This is a small instrument housing on the left side of a machine's guard. Datum: the guard's side face is x = 0, with the box toward -x; the guard's front is y = 0; z = 0 is the box's mid-height.

It shows the operator, who stands in front, three pressure switches with 31 mm square faces, a blank for a fourth, a 29 mm gauge and a push button. All have standard 22 mm necks and reach up to 32 mm behind the panel. A back plate is already on the guard, from y = 4 to y = 106. Its top and bottom tabs are as wide, reach out to x = -23 and have outer faces at z = ±237.5, each with an M4 thread at x = -16, y = 80. One cable comes in from a lamp above, and seven leads of up to 6 mm leave below. Stay within x = -90 and y = 130. Forty a year.

The back plate already closes the machine side, so the box is a cover that slides over its tabs. I cut it from 1.5 mm DC01 and fold it: front, outer side and rear in one strip, with top and bottom flaps bent in from the side wall. It is 72 wide, 110 deep and 478 high, and the flaps land on the tabs. Two M4 screws release it for wiring.

Six 22.3 mm holes stand in one column on the front, 35 mm from the guard. The switches are 46 mm apart, which leaves 15 mm between their faces. Behind the devices about 75 mm of depth remains for the leads to bend down.

Top and bottom each have a 30 mm hole for a snap bushing, so that cables don't touch a cut edge. Powder coat finishes it, with the contact places masked.

CAD program (build123d, mm):

```python
"""Side box."""

from build123d import *

X, Y, Z = Vector(1, 0, 0), Vector(0, 1, 0), Vector(0, 0, 1)
DOWN = (Align.CENTER, Align.CENTER, Align.MAX)
SIDES = (-1, 1)
CLEAR = {2: 2.4, 3: 3.4, 4: 4.5, 5: 5.5, 6: 6.6, 8: 9, 10: 11, 12: 13.5, 16: 17.5}
HALF_W = 525
SHEET = 1.5
BUTTON_HOLE = 22.3
BOX = (72, 110, 478)
BOX_Z = 1057
BOX_FACE_X = -560
BOX_FACE_Z = {"switches": (1255, 1209, 1163), "blank": (1118,), "gauge": (1051,), "button": (994,)}
BOX_TAB, BOX_WAY = (-16, 80), (-43, 40)


def at(origin, z=Z, x=None):
    """A place: its origin, and where its z and x point."""
    return Plane(Vector(origin), x_dir=x or (X if abs(Vector(z).X) < 0.5 else None), z_dir=z).location


def holes(points, way, d, depth):
    """Holes into a face that looks along way."""
    with Locations(*[at(p, way) for p in points]):
        Cylinder(d / 2, depth, align=DOWN, mode=Mode.SUBTRACT)


def outline(points, plane=Plane.XY):
    """A polygon, counter-clockwise or not; a third number rounds that corner."""
    turn = sum(a[0] * b[1] - b[0] * a[1] for a, b in zip(points, [*points[1:], points[0]]))
    with BuildSketch(plane) as sketch:
        Polygon(*[p[:2] for p in (points if turn > 0 else points[::-1])], align=None)
        for p in points:
            if len(p) > 2:
                fillet(sketch.vertices().sort_by_distance((p[0], p[1], 0))[0], p[2])
    return sketch.sketch


def strip(points, t, plane):
    """The section of a folded sheet: the metal lies left of the line, inside radius t."""
    line = [Vector(*p) for p in points]
    normals = [Z.cross(b - a).normalized() for a, b in zip(line, line[1:])]
    near, far = [], []
    for p, a, b in zip(line, [normals[0], *normals], [*normals, normals[-1]]):
        q, turn = p + (a + b) * t / (1 + a.dot(b)), a.cross(b).Z
        radii = ((), ()) if abs(turn) < 1e-6 else ((2 * t,), (t,)) if turn > 0 else ((t,), (2 * t,))
        near.append((p.X, p.Y, *radii[0]))
        far.append((q.X, q.Y, *radii[1]))
    return outline(near + far[::-1], plane)


def flange(a, b, out, up, t, height):
    """A square flange off the edge a to b of a flat's outer face: it stands 2 t further out, and height high."""
    section = strip([(-t, 0), (2 * t, 0), (2 * t, height)], t, Plane(a, x_dir=out, z_dir=out.cross(up)))
    extrude(section, (Vector(b) - Vector(a)).length, dir=(Vector(b) - Vector(a)).normalized())


w, deep, high = BOX
half = high / 2 - 2 * SHEET
with BuildPart() as box:
    extrude(strip([(0, deep), (-w, deep), (-w, 0), (0, 0)], SHEET, Plane.XY), half, both=True)
    for s in SIDES:
        flange((-w, 4, s * half), (-w, deep - 4, s * half), s * Z, X, SHEET, w)
        holes([(*BOX_TAB, s * high / 2)], s * Z, CLEAR[4], SHEET)
        holes([(*BOX_WAY, s * high / 2)], s * Z, 30, SHEET)
    holes([(BOX_FACE_X + HALF_W, 0, z - BOX_Z) for row in BOX_FACE_Z.values() for z in row], -Y, BUTTON_HOLE, SHEET)

result = box.part
```
